Time and speed on a small centrifuge are set by turning, and a run is started by pushing, all with gloved fingers; each machine has two such controls, 75 mm apart, which makes 20,000 a year. Above the panel's face the shaft is 6 mm thick and ends at 12 mm, with a flat from 5 mm up that leaves 4.5 mm; round it a nut reaches 1 mm and a bush 2 mm, and a 0.3 mm film covers the panel. The shaft clicks at 10 N mm and travels 0.5 mm at 5 N, and a display window begins 21 mm from its axis.

A diameter of 28 mm suits gloves and stays 7 mm clear of the display. At that radius the 10 N mm click takes only 0.7 N at the rim. Forty-eight flutes, 7.5 mm high, give grip; they run along the mould's pull, so the tool needs no slides.

The knob is moulded in ABS as a hollow cup, 12.5 mm high with walls of about 2 mm, round a central boss. The boss has a D-shaped socket with 0.1 mm of play on the shaft's sizes. Three ribs in it are crushed by 0.15 mm each as the knob is pushed on: two on the round side and one on the flat. They remove the play and hold without a screw.

The socket's ceiling lands on the shaft's end, which leaves the rim 1.5 mm above the panel. After 0.5 mm of push and 0.3 mm of film, 0.7 mm remains.

The part in CadQuery (millimetres):

```python
"""Knob; heights count from its rim, 1.5 mm above the panel's face."""

import cadquery as cq

KNOB_R = 14
KNOB_H = 12.5
KNOB_WALL = 2
FLUTES = 48
FLUTE_H = 7.5
CRUSH_R, CRUSH, SOCKET_PLAY = 0.5, 0.15, 0.1  # ribs that the shaft flattens


def near(body, *points):
    """The round edges nearest to the given (radius, height) points."""
    circles = body.edges("%CIRCLE").vals()
    return [min(circles, key=lambda e: (e.radius() - x) ** 2 + (e.Center().z - z) ** 2) for x, z in points]


def crush_rib(high):
    """Stands on its pointed end, which leads the shaft in."""
    return (
        cq.Workplane("XZ")
        .polyline([(0, 0), (CRUSH_R - CRUSH - SOCKET_PLAY, 0), (CRUSH_R, 1), (CRUSH_R, high), (0, high)])
        .close()
        .revolve(360, (0, 0, 0), (0, 1, 0))
    )


def d_section(diameter, flat):
    return cq.Sketch().circle(diameter / 2).push([(0, flat)]).rect(diameter, diameter, mode="s")


r, ceiling = KNOB_R - 0.5, KNOB_H - KNOB_WALL
knob = (
    cq.Workplane("XZ")
    .polyline([(0, KNOB_H - 0.5), (0, ceiling), (r - KNOB_WALL - 0.3, ceiling), (r - KNOB_WALL, 0), (r, 0), (r - 0.15, FLUTE_H + 1), (r - 0.3, KNOB_H),
               (r - 2.3, KNOB_H), (r - 2.6, KNOB_H - 0.2), (7.5, KNOB_H - 0.2), (6, KNOB_H - 0.5)])
    .close()
    .revolve(360, (0, 0, 0), (0, 1, 0))
)
knob = knob.newObject(near(knob, (r, KNOB_H), (r - KNOB_WALL, ceiling))).fillet(1)

flute = cq.Solid.makeCone(0.65, 0.5, FLUTE_H)
flutes = (
    cq.Workplane("XY")
    .polarArray(r - 0.15, 0, 360, FLUTES)
    .eachpoint(lambda loc: flute.moved(loc), useLocalCoordinates=True)
)
knob = knob.union(flutes)

socket = cq.Solid.makeCone(4.5, 4.65, 6.5, pnt=cq.Vector(0, 0, ceiling - 6.5))
knob = knob.union(cq.Workplane(obj=socket))

# grips a 6 mm shaft with a 4.5 flat
shaft = cq.Workplane("XY").placeSketch(d_section(6 + SOCKET_PLAY, 4.5 + SOCKET_PLAY)).extrude(ceiling)
knob = knob.cut(shaft)

rib = crush_rib(6)
round_ribs = (
    cq.Workplane("XY", origin=(0, 0, ceiling - 6))
    .polarArray(3 - CRUSH + CRUSH_R, 225, 90, 2)
    .eachpoint(lambda loc: rib.val().moved(loc), useLocalCoordinates=True)
)
flat_rib = rib.translate((0, 1.5 - CRUSH + CRUSH_R, ceiling - 6))
knob = knob.union(round_ribs).union(flat_rib)

result = knob
```
